Six foam discs, 35 × 5 mm with a 14 mm hole, lie stacked in a tube in a toy robot's head, and the lowest is pushed out sideways about once a second. A loose piece must keep the stack from tilting and close the tube's top, and a child must be able to lift it out to reload. Heights count from the floor that the lowest disc slides on: the tube is 37 mm in bore and ends at 55.3 mm, the hole in the head above it is 38.5 mm wide, and a shut lid lies at about 64 mm. Nothing may enter the lowest 6 mm over the floor. It carries only the light discs; 100,000 are made a year.

I make a rod and a cap in one ABS moulding.

- The rod runs through the discs' holes. It is 12.4 mm across at the cap and tapers to 11.5 mm, so the discs drop freely but can't turn on edge in the tube.
- It ends 6.2 mm above the floor. The lowest disc, 5 mm thick, slides away beneath it.
- The cap is 38.1 mm wide and rests on the tube's rim. A ring below it, 36.6 mm across, enters the bore by 3 mm and centres the rod.
- A knob rises to 62.3 mm. The shut lid leaves it less than 2 mm of lift, so the ring can't leave the bore. About 13 mm between knob and head gives room for fingers.

A solid rod would sink and cool slowly. It is cored from the top to a wall of about 1.6 mm, and its closed foot gives the discs nothing to catch on.

The model, in build123d:

```python
"""Disc spindle. Closes the magazine. It is lifted out by its top to load the discs, and the shut lid keeps it in. z = 0 lies 14.8 above the floor that the lowest disc slides on, which is at DECK_Z."""

import math
from build123d import *

THIN = 1.6
RIB = 1.3
PLAY = 0.2
LEAD_IN = 0.3
PIN_DRAFT = 0.5
CROWN_HOLE = 38.5
MAGAZINE_D = 37
MAGAZINE_TOP = 40.5
SPINDLE_D, SPINDLE_TOP, SPINDLE_SPIGOT = 12.4, 47.5, 3  # it runs through the discs' holes and keeps them within 20 degrees of flat
DECK_Z = -14.8
TRACK_HIGH = 6.2
COVER_Z = DECK_Z + TRACK_HIGH


def slope(angle):
    return math.tan(math.radians(angle))


def point(axis, a, b, along):
    """A point of a sketch that lies across that axis: (y, z) for X, (x, z) for Y, (x, y) for Z."""
    return Vector({"X": (along, a, b), "Y": (a, along, b), "Z": (a, b, along)}[axis])


def outline(axis, points, along, grow=0.0, corners=None):
    """A closed wire, set out by grow. A point's third number rounds its corner; with corners, the wire is a curve that is sharp only at those points."""
    spots = [Vector(p[0], p[1]) for p in points]
    hand = math.copysign(1, sum(p.cross(q).Z for p, q in zip(spots, spots[1:] + spots[:1])))
    ways = [(q - p).normalized() for p, q in zip(spots, spots[1:] + spots[:1])]
    normals = [Vector(w.Y, -w.X) * hand for w in ways]
    spots = [p + (m + n) * (grow / (1 + m.dot(n))) for p, m, n in zip(spots, normals[-1:] + normals, normals)]
    place = lambda p: point(axis, p.X, p.Y, along)
    if corners is not None:
        sharp = [k for k, p in enumerate(points) if (abs(p[0]), p[1]) in corners]
        if not sharp:
            return Wire([Edge.make_spline([place(p) for p in spots], periodic=True)])
        runs = [[place(p) for p in (spots * 2)[i : j + 1]] for i, j in zip(sharp, [*sharp[1:], sharp[0] + len(spots)])]
        return Wire([Edge.make_spline(run) if len(run) > 2 else Edge.make_line(*run) for run in runs])
    turns = []
    for given, p, u, v in zip(points, spots, ways[-1:] + ways, ways):
        radius = max(given[2] + grow * math.copysign(1, u.cross(v).Z * hand), 0.1) if given[2:] and given[2] else 0
        half = math.radians(u.get_angle(v)) / 2
        turns.append([place(q) for q in (p - u * radius * math.tan(half), p + (v - u).normalized() * radius * (1 / math.cos(half) - 1), p + v * radius * math.tan(half))] if radius else [place(p)])
    edges = []
    for turn, following in zip(turns, turns[1:] + turns[:1]):
        edges += [Edge.make_three_point_arc(*turn)] if len(turn) > 1 else []
        edges += [Edge.make_line(turn[-1], following[0])] if (turn[-1] - following[0]).length > 1e-4 else []
    return Wire(edges)


def turned(profile, axis=Axis.Z):
    """A profile of (radius, height) points revolved about an axis."""
    face = Face(outline("Y", profile, 0))
    return Plane(axis.position, z_dir=axis.direction) * Solid.revolve(face, 360, Axis.Z)


rod, bore, cap, spigot = SPINDLE_D / 2, SPINDLE_D / 2 - THIN, CROWN_HOLE / 2 - PLAY, MAGAZINE_D / 2 - PLAY
lean, under, over = (MAGAZINE_TOP - COVER_Z) * slope(PIN_DRAFT + 0.05), MAGAZINE_TOP - SPINDLE_SPIGOT, MAGAZINE_TOP + THIN
with BuildPart() as part:
    add(turned(((0, COVER_Z), (rod - lean, COVER_Z, 2), (rod, MAGAZINE_TOP), (spigot - RIB - 0.1, MAGAZINE_TOP), (spigot - RIB, under), (spigot - LEAD_IN, under), (spigot, under + 1), (spigot, MAGAZINE_TOP), (cap, MAGAZINE_TOP),
                (cap, over), (rod + 0.1, over, 0.5), (rod, SPINDLE_TOP, 0.6), (bore + 0.1, SPINDLE_TOP), (bore - lean, COVER_Z + THIN, 0.5), (0, COVER_Z + THIN))))

result = part.part
```
